Design the panel that fills the sloping mouth of a pool robot's lid and carries the lid's hinge. It should look like an air intake, but no water may pass, or the pump would bypass its filters.

Datum: s up the mouth from its lower edge, d into the lid, y across from the middle.

- Hinge axis: s 5.5, d 10. Two fixed blocks, 4 mm thick with a 5.7 mm bore, stand at y ±130. They are put on the hinge before the lid is fitted.
- Lid: its inside bounds the mouth at about y ±163 and, in the middle, s 77. Four screws of 3.9 mm run along s at y ±66 and ±102, d 18; their bosses end at s 62.
- Lid runners: y beyond ±159, s 6.5 to 36, d 5.1 to 7.7.
- Sill: a fixed wall that closes the body under the hinge line. Its top edge stands 2.45 mm from the hinge axis. Beside each block it rises higher, from about y ±122.7 to ±126.5, to fill a notch in the panel. From there to y ±137.2 it is cut down to 7.4 mm below the axis, to clear the hinge; beyond y ±158.3 it ends 5.2 mm below the axis, to clear the runners.

If someone lifts the full robot by the open lid, each hinge carries 100 N. It lives in sun and chlorine. Yearly need: 80,000.

A closed plate with blind cells gives the look of an intake and keeps water out. The plate is 1.8 mm thick at the back. In front of it, ribs up to 7 mm deep form three staggered rows of cells at 21 mm pitch, and stiffen a panel over 320 mm wide. The rim follows the inside of the lid with a 0.2 mm gap. Below about s 24, plate and apron stop up to 2.5 mm short of the lid's sides; there the lid's runners lap in front of them and cover the gap. ASA stands the sun.

A thin apron runs down to the hinge line. Two lugs there carry 5.4 mm pins that point inward. Beside each pin the panel is cut away by 4.6 mm, so a 4 mm block can be slid on sideways and no loose hinge pin is needed. Once the lid is fitted, the sill fills the rest of this notch, except for about 1.5 mm beside the block. It also leaves about 2 mm under block and lug, and 2.4 mm under the lower ends of the lid's runners. Water passes the filters there, so the need is missed. Soft closed-cell EPDM foam must fill these gaps: a washer on the end of each pin, between block and sill, and pads on the sill where it is cut down, shaped to the gaps.

With 100 N in the middle of a block, 2.4 mm from the pin's root, the bending stress is 240 / 15.5 ≈ 15 MPa.

Notches at both ends ride on the lid's runners. Four slotted ears reach in to d 23 and take the screws, with some play for fitting.

The part in build123d (millimetres):

```python
"""Grille. Built in the plane of the lid's mouth. It carries the lid's hinge pins."""

import functools
import math
from build123d import *

WALL = 2.5
DRAFT = 0.6  # degrees, where a feature names no other; the hinge lugs have none
LAP = 0.2
CLEAR = 4.3
CUT = Mode.SUBTRACT
HINGE_X, HINGE_Z, HINGE_Y, HINGE_PIN, HINGE_GAP_Y = 149, 97, 130, 5.4, 122.3
CREST = [(0, 277.5), (47, 276.5), (80, 273.5), (105, 266), (127, 251), (154, 221), (181, 184), (199, 155), (219, 120)]
CROWN, CREASE_Y, BAND_Y, BAND_DEPTH = 9.5, 132, 48, 8
FACET = [(137, 3, 13), (150, 15, 48), (160, 42, 76)]  # y, and its drop under the crease on top and on the slope
SKIRT_Y, SKIRT_Z, SKIRT_DRAFT = 166.2, 85, 0.9
MOUTH_X, MOUTH_Z, MOUTH_ANGLE = 152, 86, 44
GRILLE_FOOT, GRILLE_Y, GRILLE_ROWS, GRILLE_PITCH = 16, 162, 3, 21
GRILLE_SCREW_YS, GRILLE_SCREW_DEPTH, GRILLE_SCREW_S, RUNNER_Y = (-102, -66, 66, 102), 18, 62, 159
MOUTH_WAY = Vector(math.cos(math.radians(MOUTH_ANGLE)), 0, math.sin(math.radians(MOUTH_ANGLE)))
MOUTH = Plane((MOUTH_X, 0, MOUTH_Z), (0, -1, 0), (-MOUTH_WAY.Z, 0, MOUTH_WAY.X))  # x across, y up the lid's mouth, z into the lid
_, HINGE_S, GRILLE_DEPTH = MOUTH.to_local_coords(Vector(HINGE_X, 0, HINGE_Z))


def outline(points, grow=0.0, z=0.0):
    """A sketch through corners (x, y) or (x, y, radius), grown all round, at height z."""
    spots = [Vector(p[0], p[1], z) for p in points]
    hand = math.copysign(1, sum(a.cross(b).Z for a, b in zip(spots, spots[1:] + spots[:1])))
    turns = []
    for k, spot in enumerate(spots):
        a, b = (spot - spots[k - 1]).normalized(), (spots[(k + 1) % len(spots)] - spot).normalized()
        spot = spot + Vector(a.Y + b.Y, -a.X - b.X) * (hand * grow / (1 + a.dot(b)))
        angle = math.atan2(a.cross(b).Z, a.dot(b))
        radius = max(points[k][2] + grow * hand * math.copysign(1, angle), 0.3) if len(points[k]) > 2 else 0
        leg, sag = radius * math.tan(abs(angle) / 2), radius * (1 / math.cos(angle / 2) - 1)
        turns.append([spot - a * leg, spot + (b - a).normalized() * sag, spot + b * leg] if radius else [spot])
    edges = []
    for this, following in zip(turns, turns[1:] + turns[:1]):
        edges += [Edge.make_three_point_arc(*this)] if len(this) > 1 else []
        edges.append(Edge.make_line(this[-1], following[0]))
    return Face(Wire(edges))


def both(half):
    """The corners of a symmetric outline from those of its right half."""
    return half + [(-p[0], *p[1:]) for p in half[::-1] if p[0]]


def rect(x0, x1, y0, y1, radius=0):
    return [(x, y, radius) if radius else (x, y) for x, y in ((x0, y0), (x1, y0), (x1, y1), (x0, y1))]


def centred(width, height, radius=0, x=0, y=0):
    return rect(x - width / 2, x + width / 2, y - height / 2, y + height / 2, radius)


def profile(points):
    """A sketch of (radius, z) corners, to be revolved about Z."""
    return Plane.XZ * outline(points)


def ruled(sketches):
    """A ruled loft through sketches, whose flat sides are true planes."""
    faces = Solid.make_loft([sketch.outer_wire() for sketch in sketches], ruled=True).faces()
    return Solid(Shell([Face(face.outer_wire()) if face.is_planar else face for face in faces])).fix()


def drafted(points, start, end, grow=0.0, draft=DRAFT):
    """A drafted extrusion: full size at start, and shrinking toward end."""
    loss = abs(end - start) * math.tan(math.radians(draft))
    return ruled([outline(points, grow, start), outline(points, grow - loss, end)])


def inside_corners(solid, where=lambda spot: True):
    """The edges of a solid that are sharp inside corners, and whose middles pass the test."""
    normals, corners = {}, []
    for face in solid.faces():
        for edge in (edge for edge in face.edges() if edge.length > 1e-3 and where(edge.position_at(0.5))):
            normal = face.normal_at(edge.position_at(0.5))
            if normals.setdefault(edge, normal).cross(normal).dot(edge.tangent_at(0.5)) > 0.5:
                corners.append(edge)
    return corners


def feature(solids, on=Plane.XY, mode=Mode.ADD):
    """Adds or cuts solids in the piece being built, on one plane or on several."""
    add([plane.location * solid for plane in (on if isinstance(on, list) else [on]) for solid in solids], mode=mode)


def pad(points, start, end, at=((0, 0),), on=Plane.XY, mode=Mode.ADD, grow=0.0, draft=DRAFT):
    """Feature: a drafted extrusion of an outline, at each spot (x, y) or (x, y, turn)."""
    solid = drafted(points, start, end, grow, draft)
    feature([Location((*spot[:2], 0), spot[2] if len(spot) > 2 else 0) * solid for spot in at], on, mode)


def rod(diameter, start, end, draft=DRAFT):
    far = diameter / 2 - abs(end - start) * math.tan(math.radians(draft))
    return Solid.revolve(profile([(0, start), (diameter / 2, start), (far, end), (0, end)]), 360, Axis.Z)


def boss(diameter, start, end, at=((0, 0),), on=Plane.XY, mode=Mode.ADD, draft=DRAFT):
    """Feature: a round boss or pocket, of that diameter at start and shrinking toward end."""
    solid = rod(diameter, start, end, draft)
    feature([Pos(*spot) * solid for spot in at], on, mode)


def ease(x, start, end):
    t = min(max((x - start) / (end - start), 0), 1)
    return t * t * (3 - 2 * t)


def dome_section(x, top, slope, grow):
    """The dome across x: the sunken middle band, the crown, the crease, the facet and the skirt."""
    band = BAND_DEPTH * ease(abs(x), 28, 52) * (1 - ease(abs(x), 75, 200))
    band_y, crease, steep = BAND_Y - 10 * ease(abs(x), 80, 200), top - CROWN, min(abs(slope) / 1.3, 1)
    skirt = lambda z: (SKIRT_Y - (z - SKIRT_Z) * math.tan(math.radians(SKIRT_DRAFT)), z)
    crown = lambda y: (y, top - CROWN * (y / CREASE_Y) ** 2.4)
    half = [(y, crown(y)[1] - band) for y in (0, band_y - 16, band_y - 7, band_y - 4)]
    half += [crown(y) for y in (band_y + 4, band_y + 7, band_y + 16, 98, CREASE_Y - 12, CREASE_Y - 4, CREASE_Y)]
    half += [(y, crease - low - (high - low) * steep) for y, low, high in FACET]
    half += [skirt(crease - drop - 17 * steep) for drop in (72, 88, 104)] + [skirt(-40)]
    poles, moved = [Vector(y, z) for y, z in both(half)], []
    poles = poles[len(half):] + poles[:len(half)]
    for k, pole in enumerate(poles):
        way = ((poles[min(k + 1, len(poles) - 1)] - pole).normalized() if k < len(poles) - 1 else Vector()) + ((pole - poles[k - 1]).normalized() if k else Vector())
        normal = Vector(-way.Y, way.X).normalized()
        spot = pole + normal * (grow * math.hypot(1, normal.Y * slope))
        moved.append(Vector(x, spot.X, spot.Y if 0 < k < len(poles) - 1 else pole.Y))
    spans = len(poles) - 3
    curve = Edge.make_bspline(moved, [0] * 3 + list(range(spans + 1)) + [spans] * 3, 3)
    return Wire([curve, Edge.make_line(moved[-1], moved[0])])


@functools.cache
def dome(grow=0.0, middle=False):
    """The body's skin as one solid, grown or shrunk by a wall: the front lid's stretch, or the stretch over the robot's middle."""
    crest = Edge.make_spline([Vector(*p) for p in CREST], tangents=[Vector(1, 0), Vector(*CREST[-1]) - Vector(*CREST[-2])])
    steps, sections = 36, []
    for k in range(-7, 8) if middle else range(3, steps + 1):
        spot, way = crest.position_at(abs(k) / steps), crest.tangent_at(abs(k) / steps)
        sections.append(dome_section(math.copysign(spot.X, k), spot.Y, way.Y / way.X, grow))
    return Solid.make_loft(sections)


def grille_cells():
    """Three staggered rows of scale-shaped cells, which arch a little; the outer ones run into the grille's sides."""
    edge = lambda share: min(GRILLE_Y + 0.5 - 34 * share ** 1.38, RUNNER_Y - 1.6)  # a wall stays beside the lid's runner
    height = lambda y, share: GRILLE_FOOT + 1.5 + share * (56.7 - 4.5 * (y / CREASE_Y) ** 2)
    for row in range(GRILLE_ROWS):
        low, high = row / GRILLE_ROWS, (row + 1) / GRILLE_ROWS
        walls = [GRILLE_PITCH * (k + row % 2 / 2) for k in range(-8, 8)]
        walls = [(-edge(low), -edge(high)), *((y, y) for y in walls if abs(y) < edge(high) - 9), (edge(low), edge(high))]
        for (a, b), (c, d) in zip(walls, walls[1:]):
            yield [(a + 1.6, height(a, low), 6 if a == b else 3), (c - 1.6, height(c, low), 6 if c == d else 3), (d, height(d, high), 2.5), (b, height(b, high), 2.5)]


lug_y = HINGE_Y + 2.4
with BuildPart() as grille:
    pad(rect(-GRILLE_Y, GRILLE_Y, GRILLE_FOOT, 90), GRILLE_DEPTH, 1.2)
    add(MOUTH.location.inverse() * dome(-WALL - LAP), mode=Mode.INTERSECT)  # its rim follows the inside of the lid
    add([drafted(cell, 1, GRILLE_DEPTH - 1.8, -0.8, 1) for cell in grille_cells()], mode=CUT)
    boss(3.2, 1, GRILLE_DEPTH - 1.8, [(top[0], foot[1] + 2.2) for foot, _, _, top in grille_cells() if foot[2] > 3], mode=CUT, draft=1)  # small gaps between the cells' round feet
    pad(rect(1 - GRILLE_Y, GRILLE_Y - 1, HINGE_S, GRILLE_FOOT + 0.5), GRILLE_DEPTH, GRILLE_DEPTH - 1.8, draft=0)  # apron down to the hinge line
    fillet(inside_corners(grille.part), 0.9)
    boss(4.4, 0.6 - RUNNER_Y, RUNNER_Y - 0.6, [(HINGE_S, GRILLE_DEPTH)], Plane.YZ, draft=0)  # its round edge turns close to the sill
    pad(rect(HINGE_GAP_Y, lug_y + 1, HINGE_S - 3, HINGE_S + 5.9), GRILLE_DEPTH + 3, GRILLE_DEPTH - 3, [(0, 0), (-HINGE_GAP_Y - lug_y - 1, 0)], mode=CUT, draft=0)  # room to slide the hinge blocks on
    for side in (1, -1):  # hinge lugs and pins
        with BuildSketch(Plane.YZ.offset(side * lug_y)):
            with Locations((HINGE_S, GRILLE_DEPTH)):
                Circle(5.4)
            add(outline([(HINGE_S, GRILLE_DEPTH - 5.4), (GRILLE_FOOT + 0.5, GRILLE_DEPTH - 5.4), (GRILLE_FOOT + 0.5, GRILLE_DEPTH - 0.5), (GRILLE_FOOT + 16, GRILLE_DEPTH - 0.5), (HINGE_S, GRILLE_DEPTH + 5.4)]))
        extrude(amount=side * 3.5)
        pad(rect(side * (RUNNER_Y - 0.6), side * (RUNNER_Y + 5), GRILLE_FOOT - 1, 36), GRILLE_DEPTH - 1.8, 0, mode=CUT, draft=-DRAFT)  # rides on the lid's runner
        boss(HINGE_PIN, side * lug_y, side * (lug_y - 5.5), [(HINGE_S, GRILLE_DEPTH)], Plane.YZ, draft=0)
    ears = [(-y, GRILLE_SCREW_S - 1.45) for y in GRILLE_SCREW_YS]
    pad(centred(13, 3), GRILLE_DEPTH, GRILLE_SCREW_DEPTH + 5, ears)  # slotted ears for the lid's screws
    pad(centred(CLEAR + 0.2, 4), GRILLE_SCREW_DEPTH + 6, GRILLE_SCREW_DEPTH - CLEAR / 2, ears, mode=CUT)

result = grille.part
```
